Please design the upright back member of a pipetting machine's column. It carries the rails of a lifting table and of a tip press.

Datum: centre line x = 0, front face y = 0, base top z = 0. The member stands between two side plates whose inner faces are 148 mm apart. A motor bridge lies on top at z = 480.

On the front:
- two 15 mm wide table rails, 220 long, at x = ±40, centred at z = 167, six M3 screws each at 40 pitch
- one press rail, 96 long, at x = 0, z = 431.5, three M3 screws at 40 pitch
- M6 stops at x = ±28, z = 21.6 and 286, and at x = 36, z = 392

On the back is a circuit board on a 120 x 100 pattern centred at z = 398. Cables need a 16 mm passage at x = -52, z = 299. An earth lead joins at x = 45, z = 73.

Each table carriage, 58.8 long, puts 25 N m into its rail, tipping it forward. Mass matters. We need 400 a year.

The rails must be parallel, so I want all their seats on one face, cut in one set-up. That suggests a plain milled plate, 148 x 480 x 10 mm, in 6061-T6.

The 25 N m acts as about 425 N at each end of a carriage, 34 mm from the side plate. On a 60 mm strip held at the side plate this gives roughly 425 × 34 / 1,000 = 14 MPa. The edges set the thickness: 10 mm leaves 3 mm on either side of an M4 thread. Each edge has four such threads and two 5 mm dowels, 405 mm apart.

Two pins locate the left table rail and two the press rail. The right table rail is set from the left one, so it needs none.

Two windows of 40 x 130 mm save 0.28 kg and stay 12.5 mm clear of the table rails. The plate is left bare, so the earth lead meets metal.

The part in build123d (millimetres):

```python
"""Spine. Its front face is at y = 52 here, and the base top at z = 27."""

from build123d import *

LEFT = (-1, 0, 0)
FRONT = (0, -1, 0)
BACK = (0, 1, 0)
UP = (0, 0, 1)
SIDES = (-1, 1)
CUT = Mode.SUBTRACT
THREAD_PITCH = {2: 0.4, 3: 0.5, 4: 0.7, 5: 0.8, 6: 1, 8: 1, 12: 1}  # M8 and M12 are fine threads
DOWEL = 5  # in reamed holes
BASE_Z = 27
CHEEK_X = 74
PLATE_T = 10
SPINE_Y = 52
BRIDGE_Z = 507
SPINE_BACK = SPINE_Y + PLATE_T
RAIL_PITCH = 40
LIFT, LIFT_X, LIFT_Z, LIFT_RAIL = 160, 40, 114, 220
LOADER = 34
LOADER_Y = 21
DRIVE_RAIL = 96
OVERRUN, BUFFER = 0.5, 3  # gap from the press to its stops; rubber at the table's stops
WIRE_HOLE = (-52, 326)
AXIS_Y = -58
ASPIRATE = 26
RAM_Z = 69.6


def at(out, points):
    """Places on a face, their z axes pointing out of it."""
    return [Plane(p, z_dir=out).location for p in points]


def flanks(x, spots):
    """Places on a left and a right face, at each (y, z)."""
    return [p for s in SIDES for p in at((s, 0, 0), [(s * x, y, z) for y, z in spots])]


def upright(x, y, z):
    """A rail or carriage on a wall that faces forward."""
    return Plane((x, y, z), x_dir=UP, z_dir=FRONT).location


def rail_holes(rails, length):
    count = (length - 12) // RAIL_PITCH + 1
    return [r * Pos((k - (count - 1) / 2) * RAIL_PITCH, 0) for r in rails for k in range(count)]


def datum_pins(rails, length):
    """A rail is pushed against two pins before it is screwed down."""
    return [r * Pos(s * (length / 2 - 12), 7.5 + DOWEL / 2) for r in rails for s in SIDES]


LIFT_RAILS = [upright(s * LIFT_X, SPINE_Y, LIFT_Z + LIFT / 2) for s in SIDES]
DRIVE_Z = BRIDGE_Z - OVERRUN - DRIVE_RAIL / 2
DRIVE_RAILS = [upright(0, y, DRIVE_Z) for y in (-PLATE_T, SPINE_Y)]
NUTS = [Pos(0, y, BRIDGE_Z - OVERRUN - rise) for y, rise in ((AXIS_Y, ASPIRATE), (LOADER_Y, LOADER))]
MAIN_BOARD = Plane((0, SPINE_BACK + 8, 425), x_dir=LEFT, z_dir=BACK).location
BOARDS = {"main": (130, 110, [(a * 60, b * 50) for a in SIDES for b in SIDES]),  # width, height, screw holes
          "front": (164, 26, [(s * 78, 0) for s in SIDES]),
          "lamp": (124, 16, [(s * 38, 0) for s in SIDES])}
SPINE_MID = SPINE_Y + PLATE_T / 2
SPINE_SCREWS = flanks(CHEEK_X, [(SPINE_MID, z) for z in (45, 190, 335, 480)])
BOND = Plane((45, SPINE_BACK, 100), x_dir=UP, z_dir=BACK).location
STANDOFFS = [MAIN_BOARD * Pos(x, y, -8) for x, y in BOARDS["main"][2]]
SPINE_PINS = flanks(CHEEK_X, [(SPINE_MID, z) for z in (60, 465)])
SPINE_RAIL_PINS = datum_pins(LIFT_RAILS[:1], LIFT_RAIL) + datum_pins(DRIVE_RAILS[1:], DRIVE_RAIL)  # the second lift rail is set from the first
LIFT_PLATE_Z = (RAM_Z - 12, LIFT_Z + 30)
LIFT_STOPS = [upright(s * 28, SPINE_Y, z) for z in (LIFT_PLATE_Z[0] - BUFFER - 6, LIFT_PLATE_Z[1] + LIFT + BUFFER + 6) for s in SIDES]
LOADER_STOP = upright(36, SPINE_Y, NUTS[1].position.Z - 48 - OVERRUN - 5)


def block(x, y, z, r=0, mode=Mode.ADD, taper=0):
    """A block between limits (one number: to both sides), its upright edges rounded."""
    (x0, x1), (y0, y1), (z0, z1) = (sorted(v) if isinstance(v, tuple) else (-v, v) for v in (x, y, z))
    with BuildSketch(Plane.XY.offset(z0)) as plan:
        with Locations(((x0 + x1) / 2, (y0 + y1) / 2)):
            RectangleRounded(x1 - x0, y1 - y0, r) if r else Rectangle(x1 - x0, y1 - y0)
    extrude(plan.sketch, z1 - z0, taper=taper, mode=mode)


def rod(d, low, high, places=(Pos(),), mode=Mode.ADD):
    with Locations(*[p * Pos(0, 0, (low + high) / 2) for p in places]):
        Cylinder(d / 2, high - low, mode=mode)


def cone(d_low, d_high, low, high, places=(Pos(),), mode=Mode.ADD):
    with Locations(*[p * Pos(0, 0, (low + high) / 2) for p in places]):
        Cone(d_low / 2, d_high / 2, high - low, mode=mode)


def drill(places, d, low, high):
    rod(d, low, high, places, CUT)


def tap(places, d, depth):
    """Blind threads, drilled three pitches deeper."""
    drill(places, d, -depth, 0)
    drill(places, d - THREAD_PITCH[d], -depth - 3 * THREAD_PITCH[d], 0)


def dowel(places):
    """Blind holes for pins that go in 8."""
    drill(places, DOWEL, -9, 0)
    cone(0, DOWEL, -10.5, -9, places, CUT)


with BuildPart() as spine:
    block(CHEEK_X, (SPINE_Y, SPINE_BACK), (BASE_Z, BRIDGE_Z))
    with BuildSketch(Plane.XZ.offset(-SPINE_BACK)):
        with Locations((0, 130), (0, 280)):
            RectangleRounded(40, 130, 10)
    extrude(amount=PLATE_T, mode=CUT)
    tap(SPINE_SCREWS, 4, 10)
    dowel(SPINE_PINS)
    drill(SPINE_RAIL_PINS, DOWEL, -PLATE_T, 0)
    drill([BOND], 4, -PLATE_T, 0)
    drill(rail_holes(LIFT_RAILS, LIFT_RAIL) + rail_holes(DRIVE_RAILS[1:], DRIVE_RAIL) + STANDOFFS, 3, -PLATE_T, 0)
    drill(LIFT_STOPS + [LOADER_STOP], 6, -PLATE_T, 0)
    drill([upright(WIRE_HOLE[0], SPINE_Y, WIRE_HOLE[1])], 16, -PLATE_T, 0)

result = spine.part
```
